A lever's pivot pin lies in an open bed, and one of these at each end must keep it there. Zero is the pin's axis at the lever's middle. The pin is 4 mm across and ends 13 mm out; it must not wander endwise.

Room: a slot along the pin, 5.77 mm wide, floor at −0.6. It ends in a half-round centred 13 mm out, where a round pocket of the same width goes down to −2.5. A cover lies at +10.0. A sliding jaw passes over the slot, its underside at +5.0 and its flank 7.96 mm out. The lever is 5 mm wide.

At 8 bar each end of the pin pushes up with 194 N and sideways across the slot with 258 N. The holder must not tip. It is dropped in from above, in greased surroundings. Quantity: 9,000 a year.

The jaw blocks the direct way up from the pin to the cover. The holder is therefore T-shaped: an arm over the pin that stays below the jaw at 4.7 mm, and a post that starts 8.3 mm out, clear of the jaw's flank, and rises to 9.96 mm. That leaves 0.04 mm under the cover.

The arm starts 5.4 mm out. The middle of the pin's bearing is then at 9.2 mm, under the post, so the load doesn't tip the holder. A leg goes down into the round pocket, and the groove's closed end at 13.35 mm stops the pin. Leg and skirt stay 0.2 mm off their floors, so the holder sits on the pin alone.

At 9,000 a year this small shape suits metal injection moulding in 420 stainless steel. The mould parts on the middle plane, and a slide forms the groove. Only the sides, 5.73 mm apart, and the top are ground.

CAD program (build123d, mm):

```python
"""Pin holder. A T that stands in the cross slot: the grooved arm caps the pin, the leg stops it, the post reaches the cover."""

from build123d import *

EDGE, BREAK = 0.3, 0.2  # lead-in chamfer of holes, slots and spigots; broken edges of the post's top
ANODISE = 0.03  # the slot's coating, 0.015 on each side; SEAT_W is before it, and the holder has none
BODY_H = 39
PIVOT_Z = 29
PIN_D = 4
PIN_L = 26
SEAT_W, SEAT_END, SEAT_Z = 5.8, PIN_L / 2, PIVOT_Z - 0.6  # cross slot
LEG_Z = PIVOT_Z - 2.5  # floor of the round pockets that end the slot
HOLDER_T, HOLDER_PLAY = SEAT_W - ANODISE - 0.04, 0.04  # sides and top are ground; the play is that under the cover
HOLDER_H = BODY_H - PIVOT_Z - HOLDER_PLAY
HOLDER_TIP, HOLDER_POST = 5.4, 8.3  # the middle of the pin's bearing lies under the post, so a holder doesn't tip
HOLDER_OVER, HOLDER_FILLET, HOLDER_CLEAR = 4.7, 0.5, 0.2  # top of the arm; skirt and leg stay clear of their floors
GROOVE_D, GROOVE_END = PIN_D + 0.04, PIN_L / 2 + 0.35  # its end stops the pin
HOLDER_BACK, LEG_D = SEAT_END + SEAT_W / 2 - 0.1, SEAT_W - 0.3  # the leg's pocket keeps the post off the jaw
HANGING = (Align.CENTER, Align.CENTER, Align.MAX)


def holder_groove(depth=PIN_D):
    """The pin's room in a holder: round above, open below, with a lead-in where it meets the pin's end."""
    foot = LEG_Z + HOLDER_CLEAR - PIVOT_Z
    with BuildPart() as groove:
        with BuildSketch(Plane.YZ):
            with Locations((0, (PIN_D - GROOVE_D) / 2)):
                Circle(GROOVE_D / 2)
                Rectangle(GROOVE_D, depth, align=(Align.CENTER, Align.MAX))
        extrude(amount=GROOVE_END)
        with BuildSketch(Plane.XZ):
            Polygon((GROOVE_END, foot + 2 * EDGE), (GROOVE_END, -depth), (GROOVE_END + 2 * EDGE, -depth), (GROOVE_END + 2 * EDGE, foot), align=None)
        extrude(amount=GROOVE_D / 2, both=True)
    return groove.part


skirt = SEAT_Z + HOLDER_CLEAR - PIVOT_Z
with BuildPart() as holder:
    with BuildSketch(Plane.XY.offset(skirt)):
        SlotOverall(2 * HOLDER_BACK, HOLDER_T)
    extrude(amount=HOLDER_H - skirt)
    with BuildSketch(Plane.XZ) as side:
        Polygon(
            (HOLDER_TIP, skirt), (PIN_L, skirt), (PIN_L, HOLDER_H), (HOLDER_POST, HOLDER_H), (HOLDER_POST, HOLDER_OVER),
            (HOLDER_TIP, HOLDER_OVER), align=None)
        fillet(side.vertices().sort_by_distance((HOLDER_POST, HOLDER_OVER))[0], HOLDER_FILLET)
    extrude(amount=HOLDER_T, both=True, mode=Mode.INTERSECT)
    chamfer(holder.edges().group_by(Axis.Z)[-1], BREAK)
    with Locations((SEAT_END, 0, skirt)):
        Cylinder(LEG_D / 2, SEAT_Z - LEG_Z, align=HANGING)
    chamfer(holder.edges().group_by(Axis.Z)[0], EDGE)
    add(holder_groove(), mode=Mode.SUBTRACT)

result = holder.part
```
